We need the low cross members of a printing machine's base, 800 a year at four to a machine. Each ties the left and right sides of the base together at floor-plate level.

Take the middle of the span as datum. The neighbours' inner faces stand at x = ±299.2 mm. They are 50.8 mm square steel tubes with a 3 mm wall, level ones for two of the members and upright ones for the other two, in a welded frame that is coated afterwards. The floor plate rests on top of the level tubes, and the underside of the base must stay flush with the bottom of them all.

Two of the four carry the floor plate with blower and electrics; reckon with 300 N at mid-span. The machine stands indoors.

The rail has to fill the height between two flush levels, 50.8 mm apart, and join tubes of that size. The same 50.8 x 3 mm square tube in S235 does both, and can be welded on every side.

Strength isn't the issue. 300 N at the middle of 598.4 mm gives 45 N m, and on a section modulus of about 8,300 mm³ that is 5 N/mm².

The tube is sawn square to 598.4 mm, the full distance between the faces. Once both ends are welded round, the air inside is shut in and heats up, so a 6 mm hole in the middle of the underside lets it out. There it can't be seen, and the top stays whole under the floor plate. Coating follows after welding.

The part in OpenSCAD (millimetres):

```openscad
// Low cross rail.

$fn = 96;

INCH = 25.4;
TUBE = 2 * INCH;
TUBE_WALL = 3;
BASE_W = 700;
BAY_W = BASE_W - 2 * TUBE;
VENT_HOLE = 6;  // under each closed tube, for welding

// A rectangle with round corners.
module rounded(width, height, radius) {
    offset(r = radius)
        square([width - 2 * radius, height - 2 * radius], center = true);
}

// A tube along x, centred on the origin.
module box_tube(width, height, length) {
    rotate([90, 0, 90])
        linear_extrude(height = length, center = true)
            difference() {
                rounded(width, height, 1.5 * TUBE_WALL);
                rounded(width - 2 * TUBE_WALL, height - 2 * TUBE_WALL, TUBE_WALL / 2);
            }
}

module low_cross_rail() {
    difference() {
        box_tube(TUBE, TUBE, BAY_W);
        translate([0, 0, -TUBE])
            cylinder(d = VENT_HOLE, h = TUBE);
    }
}

low_cross_rail();
```
